Two swing bolts hold down the lid of a vacuum chamber, and each turns on a pin in a clevis at the chamber's front. About the bolt's middle plane, the clevis is 28 mm wide with a slot of 9.4 mm, and the bolt's eye is 9 mm wide; both are 304 stainless steel with 8 mm holes. At every wafer loading the bolt swings through about 90° by finger, then pulls with 1.15 kN; the joint runs dry at up to 150 °C, the pin must come out with hand tools, and 60 are needed a year.

The pin turns dry against stainless steel, so seizing is a greater risk than breaking. It is turned from 17-4PH bar that is bought already aged: harder than the 304 round it, and in no need of heat treatment afterwards.

A diameter of 7.95 mm gives 0.05 mm of play in the 8 mm holes. Each cheek takes 575 N. With the load spread over the eye, bending is 575 N x 7.1 mm / 49 mm³ = 83 MPa, far below what this steel bears.

A groove near each end takes a spring clip, so the pin can be drawn out to either side and needs no head. The grooves are 0.8 mm wide with a 6 mm root, and begin 0.1 mm outside the clevis, so the clips hold the pin without rubbing hard on the cheeks. The pin stands out by 3 mm at each end, which leaves 2.1 mm of metal behind each groove. Both ends have a 0.4 mm chamfer to lead them in.

The model, in CadQuery:

```python
"""Clevis pin."""

import cadquery as cq

SIDES = (-1, 1)
RUNNING_PLAY = 0.05
CLEVIS_W = 28
PIN_D = 8
CLIP_ROOT = 6
CLIP_GAP = 0.1
CLIP_GROOVE = 0.8
PIN_END = 3


def ring(outer, inner, zs):
    return (
        cq.Workplane("XY", origin=(0, 0, min(zs)))
        .circle(outer / 2)
        .circle(inner / 2)
        .extrude(max(zs) - min(zs))
    )


def clip_grooves(grip):
    return [(side * (grip / 2 + CLIP_GAP), side * (grip / 2 + CLIP_GAP + CLIP_GROOVE)) for side in SIDES]


grip = CLEVIS_W

part = (
    cq.Workplane("XY")
    .cylinder(grip + 2 * PIN_END, (PIN_D - RUNNING_PLAY) / 2)
    .edges("%CIRCLE")
    .chamfer(0.4)
)
for span in clip_grooves(grip):
    part = part.cut(ring(PIN_D, CLIP_ROOT, span))

result = part
```
